Where the lead leaves a small servo case, it must not chafe on the metal edge or pass light tugs on to its solder joints.
- Lead: three cores side by side, 3.75 x 1.25 mm.
- Case wall: 3.5 mm thick, with a notch 2.6 mm wide and 4.9 mm deep. The notch is open at the case joint, and the next section closes it. Its mouth is flared by 0.3 mm each side.
- The lead passes through the notch's middle.
- Outside there is 7 mm of room.
- Inside, the circuit board stands 1.8 mm to one side of the lead's middle, and the hollow runs on 1.3 mm past the case joint.
- Assembly: threaded onto the lead first, then slid into the notch by hand.
- The notch's flare should not show.

The notch itself can do the clamping. I make the neck 2.85 mm thick for the 2.6 mm notch, so closing it in squeezes soft silicone onto the lead. Chamfers of 0.4 mm on the neck's corners let it start by hand.

The neck is 3.5 mm long, as thick as the wall. Inside, a flange of 6.5 x 3.4 x 1 mm keeps it from being pulled out. Outside, a 5.6 x 3.8 mm collar, 1 mm thick, stops it from being pushed in and covers the flare. The flared mouth is 2.6 + 2 x 0.3 = 3.2 mm wide, so a collar of just that width would let an edge show when it is moulded slightly small or sits off centre. At 3.8 mm it laps the flare by 0.3 mm each side.

From the collar a nose tapers to 4.9 x 2.4 mm, ending 5 mm from the case. It spreads the lead's bend over some length instead of at the wall. The passage is a slot of the lead's own size.

Compression moulding suits the shape: the mould parts along the middle, a blade forms the slot, and the flange comes out in one piece.

The model, in CadQuery:

```python
"""Grommet. Along z from the case's outer face; x is the lead's width."""

import cadquery as cq

LENGTH = 30
BOTTOM_H = 17.6
BAY_X0 = -11.5
GROMMET_LEVEL, GROMMET_OUT = 15.15, 5
COLLAR_W, COLLAR_H, COLLAR_T = 5.6, 3.8, 1  # laps the notch's flare by 0.3 each side
NOSE_ROOT, NOSE_TIP = (5.2, 2.8), (4.9, 2.4)
GROMMET_NECK_W, GROMMET_NECK_H = 2 * (BOTTOM_H - GROMMET_LEVEL), 2.6  # as the notch holds it
GROMMET_SQUEEZE, GROMMET_FLANGE = 0.25, (6.5, 3.4)  # the notch pinches the neck onto the lead
NECK_CHAMFER = 0.4
COLLAR_R = 0.15
WIRE_D = 1.25

wall = BAY_X0 + LENGTH / 2

collar = (
    cq.Workplane("XY")
    .rect(COLLAR_W, COLLAR_H)
    .extrude(COLLAR_T)
    .edges("|Z")
    .fillet(0.4)
    .faces(">Z")
    .edges()
    .fillet(COLLAR_R)
)

nose_root = cq.Sketch().rect(*NOSE_ROOT).vertices().fillet(0.4)
nose_tip = cq.Sketch().rect(*NOSE_TIP).vertices().fillet(0.4)
nose = (
    cq.Workplane("XY")
    .workplane(offset=COLLAR_T)
    .placeSketch(nose_root, nose_tip.moved(cq.Location((0, 0, GROMMET_OUT - COLLAR_T))))
    .loft()
)

neck = (
    cq.Workplane("XY")
    .rect(GROMMET_NECK_W, GROMMET_NECK_H + GROMMET_SQUEEZE)
    .extrude(-wall)
    .edges("|Z")
    .chamfer(NECK_CHAMFER)
)

# inner flange
flange = cq.Workplane("XY").workplane(offset=-wall).rect(*GROMMET_FLANGE).extrude(-COLLAR_T)

lead = cq.Workplane("XY").slot2D(3 * WIRE_D, WIRE_D).extrude(2 * GROMMET_OUT, both=True)

result = collar.union(nose).union(neck).union(flange).cut(lead)
```
